- Holds one eye of a gas cylinder that helps lift a robot's arm; each robot has one at either end of the cylinder.
- Seat: a blind Ø40 H7 bore in an iron casting, 54 mm deep, with a 0.8 mm lead-in chamfer. An M12 thread continues from the middle of its floor.
- On the casting's face lies a 2.5 mm support ring, then a spherical roller bearing, 40 x 80 x 28.
- The bearing's inner ring must be clamped and must not creep.
- A circlip in front of the bearing leaves Ø70 free.
- Load: up to 57 kN across the pin, at the bearing's middle. Its direction swings through up to 107° as the arm moves.
- Must come out from the front for service.
- 600 a year.

This is a short cantilever. The load acts 16.5 mm from the casting's face, or 17.3 mm from where the bore begins to grip. At Ø40 with a hole through the middle the section modulus is 6190 mm³, so 57 kN bends it to 160 MPa. 42CrMo4 takes that as a repeated load. The pin is turned from bar, and its cylinder is induction-hardened and ground to Ø39.98 for bore and bearing alike.

One M12 screw passes through a 13.5 mm hole, where it costs little bending strength. A Ø50 head, 8 mm thick, presses on the bearing's inner ring and stays inside the circlip. The screw's head is sunk 4 mm into it.

The pin reaches 53 mm into the 54 mm bore. That last millimetre matters: if the pin touched the floor, the screw would tighten against it and leave the inner ring loose.

For service the pin is pulled with the gas let off and the screw out. Its head lies flat on the bearing, so with a plain hole no tool would get a hold. The outer 20 mm of the hole, from the screw head's seat inward, is therefore drilled 12.5 mm instead of 13.5 and tapped M14 x 1.5 for a slide hammer; the M12 screw still passes. The 13.5 mm drill comes from the pin's other end and stops at the thread. The thread ends 14 mm in front of the casting's face, so the most bent section keeps its 160 MPa.

CAD program (CadQuery, mm):

```python
"""Balancer pin. Its axis is z: the casting's face lies at z = 258, and the pin's head points to +z."""

import cadquery as cq

THREAD = {12: (13.5, 20)}  # clearance hole and counterbore of an ISO 4762 screw

PIN_FACE, PIN_D, PIN_SEAT = 258, 40, 54
EYE_BEARING, EYE_RING = (PIN_D, 80, 28), (50, 2.5)  # 22208 with seals; the DIN 988 ring between it and the boss
EYE_Y = PIN_FACE + EYE_RING[1] + EYE_BEARING[2] / 2
PIN_HEAD = EYE_Y + EYE_BEARING[2] / 2
SCREW_HEAD = PIN_HEAD + 4  # the M12 screw's head bears here
PIN_TOP = PIN_HEAD + 8
BREAK = 0.5  # chamfer of the outside corners

PIN_TIP, PIN_JOURNAL = PIN_FACE - PIN_SEAT + 1, PIN_D - 0.02  # the pin ends short of its seat's floor, so that its screw clamps the bearing's inner ring
PULL_THREAD = (14, 20)  # M14 x 1.5 for a slide hammer, drawn at its outside diameter; its core, drilled 12.5, lets the M12 screw pass


def inner_shoulder_rim(edge):
    """The rim of the screw hole in the counterbore's floor."""
    return abs(edge.Center().z - SCREW_HEAD) < 1e-3 and edge.radius() < THREAD[12][1] / 2 - 1


def head_rim(edge):
    """The outer rim of the head's underside."""
    return abs(edge.Center().z - PIN_HEAD) < 1e-3 and edge.radius() > PIN_JOURNAL / 2 + 1


# journal and head, with the counterbored screw hole
pin = (
    cq.Workplane("XY", origin=(0, 0, PIN_TIP))
    .circle(PIN_JOURNAL / 2)
    .extrude(PIN_HEAD - PIN_TIP)
    .faces(">Z")
    .workplane()
    .circle(EYE_RING[0] / 2)
    .extrude(PIN_TOP - PIN_HEAD)
    .faces(">Z")
    .workplane()
    .cboreHole(THREAD[12][0], THREAD[12][1], PIN_TOP - SCREW_HEAD)
)

# outside corners
pin = pin.faces("<Z or >Z").edges().chamfer(BREAK)
pin = pin.edges("%CIRCLE").filter(lambda e: head_rim(e) or inner_shoulder_rim(e)).chamfer(BREAK)

# pull thread, run out by 0.5 at both ends
pull_thread = (
    cq.Workplane("XY", origin=(0, 0, SCREW_HEAD - PULL_THREAD[1] - 0.5))
    .circle(PULL_THREAD[0] / 2)
    .extrude(PULL_THREAD[1] + 1)
)

result = pin.cut(pull_thread)
```
